- Lines up a 90 kg tow arm with a robot's deck while a hoist lowers it.
- Datum: the deck's top face. The deck plate reaches 6 mm below it and has 8.2 mm holes with a 0.5 mm chamfer.
- The arm's base is an aluminium disc, from 0 to 8 mm, under an aluminium flange, from 8 to 16 mm. Both need lining up on this part as well; their holes are made for an 8 mm pin, tight in the disc and free in the flange.
- Two are used, at 110 mm radius, 150° apart.
- An electrical plug meets its socket when the arm is still 8 mm up; the arm must be in line by then.
- The hoist brings the arm to within 2.5 mm.
- Shear: up to 2.8 kN on one if the arm is driven on to its stop and the screws slip.
- Free room: 29 mm below the datum, 40 mm above.
- 600 a year.

A standard dowel has only a small chamfer and won't find a hole from 2.5 mm off. I turn my own from 303 stainless, which cuts freely and doesn't rust where it is handled bare.

It is 8 mm across and 34 mm long, from 18 mm below the deck's face to 16 mm above, flush with the flange. One pin thus lines up flange, disc and deck.

The nose tapers from 3 mm to the full 8 mm over 6 mm of length, so its tip enters the hole from 2.5 mm off centre. The full diameter starts 12 mm below the deck's face when seated. With the arm 8 mm up it is therefore already 4 mm inside the plate, and the plug meets its socket in line.

Shear is 2,800 N / 50 mm² = 56 MPa, which 303 carries. The top end has a 0.5 mm chamfer.

The model, in build123d:

```python
"""Hub dowel. Pressed into the disc; its nose finds the deck plate's hole from 2.5 mm off.

z = 0 is the tip of the nose, 18 mm below the deck's face when seated. HEIGHT, the deck's face, and HUB_DOWEL_Z, the tip, are heights above the floor.
"""

from math import radians, sin, tan
from build123d import *

LEAD_IN = 0.5
HEIGHT = 228
DISC_T = 8
FLANGE_T = 8
DISC_TOP = HEIGHT + DISC_T
FLANGE_TOP = DISC_TOP + FLANGE_T
HUB_DOWEL_D = 8
HUB_DOWEL_Z = 210
HUB_DOWEL_NOSE = 6


def rounded(corners):
    """A flat face through corners (x, y) or (x, y, radius)."""
    ends = []
    for k, c in enumerate(corners):
        p = Vector(*c[:2])
        a, b = ((Vector(*corners[i % len(corners)][:2]) - p).normalized() for i in (k - 1, k + 1))
        r, half = c[2] if len(c) > 2 else 0, radians(a.get_angle(b)) / 2
        ends.append((p + a * (r / tan(half)), p + (a + b).normalized() * (r / sin(half) - r), p + b * (r / tan(half))) if r else (p, None, p))
    edges = []
    for (start, mid, stop), following in zip(ends, ends[1:] + ends[:1]):
        edges += [Edge.make_three_point_arc(start, mid, stop)] if mid else []
        edges += [Edge.make_line(stop, following[0])] if (following[0] - stop).length > 1e-6 else []
    return Face(Wire(edges))


def profile(corners, mode=Mode.ADD):
    add(rounded(corners), mode=mode)


def turned(half):
    """Revolves an outline (radius, z) about z."""
    with BuildSketch(Plane.XZ) as section:
        profile(half)
    revolve(section.sketch, Axis.Z)


r, length = HUB_DOWEL_D / 2, FLANGE_TOP - HUB_DOWEL_Z
with BuildPart() as part:
    turned([(0, 0), (r - 2.5, 0), (r, HUB_DOWEL_NOSE), (r, length - LEAD_IN), (r - LEAD_IN, length), (0, length)])

result = part.part
```
